- Floor of a satellite's computer, between its case and an inner wall. It must also lead the cards' heat into that wall.
- Datum: middle of the face on the wall.
- Wall: six M4 inserts at x = ±135, y = -130, 0 and 130 mm.
- Case: 248 x 300 mm outside. Its two side plates, 14 mm thick, take M4 screws from below at x = ±117, y = ±120.
- Backplane: board of 216 x 270 x 1.6 mm on the upper face, with M3 screws at x = ±100, y = ±127. Solder tails stand up to 3 mm below it.
- Nothing may stand proud of the face on the wall.
- Mass carried: up to 15 kg; launch gives 1,270 N in any direction.
- Vacuum: no cooling by air. One a year.

Heat and flatness decide this one: with no air, the wall is the main way out, so the underside must lie flat on it. I mill it from 6061-T6 plate, 8 mm thick, 284 x 300 mm.

The plate is 18 mm wider than the case on each side. That puts the six wall screws outside, where a key reaches them with the case closed. Pulled straight off the wall, each carries about 1,270 / 6 = 210 N.

The side plates' screws come from below, so their heads sit in counterbores 8 mm across and 4.5 mm deep, half a millimetre below the surface. That leaves 3.5 mm under each head.

A pocket of 188 x 274 mm, 4 mm deep, gives the solder tails room. The backplane rests on the 14 mm left along each long edge, where its M3 screws have the full 8 mm of metal. The pocket's 10 mm corners suit a stout cutter.

The model, in OpenSCAD:

```openscad
// Computer base.

$fn = 96;
eps = 0.01;

CLEAR_M4 = 4.5;
CASE = [248, 300, 175];
CASE_BASE = [284, 8];
CASE_FEET = [for (x = [-135, 135], y = [-130, 0, 130]) [x, y]];
CASE_POSTS = [for (x = [-117, 117], y = [-120, 120]) [x, y]];
BACKPLANE = [216, 270];
BACKPLANE_SCREWS = [for (x = [-100, 100], y = [-127, 127]) [x, y]];

module spots(pattern) {
    for (p = pattern) translate(p) children();
}

module rounded_rectangle(width, height, corner) {
    offset(r = corner)
        square([width - 2 * corner, height - 2 * corner], center = true);
}

// A flat rectangle standing on z = 0; drilled: [pattern, diameter] pairs.
module plate(width, height, thickness, corner, drilled = []) {
    linear_extrude(thickness)
        difference() {
            rounded_rectangle(width, height, corner);
            for (d = drilled)
                spots(d[0]) circle(d = d[1]);
        }
}

difference() {
    plate(CASE_BASE[0], CASE[1], CASE_BASE[1], 6,
          [[concat(CASE_FEET, CASE_POSTS), CLEAR_M4], [BACKPLANE_SCREWS, 3]]);

    // Screw head recesses in the underside
    spots(CASE_POSTS)
        translate([0, 0, -eps]) cylinder(d = 8, h = 4.5 + eps);

    // Pocket under the backplane
    translate([0, 0, CASE_BASE[1] - 4])
        linear_extrude(4 + eps)
            rounded_rectangle(BACKPLANE[0] - 28, BACKPLANE[1] + 4, 10);
}
```
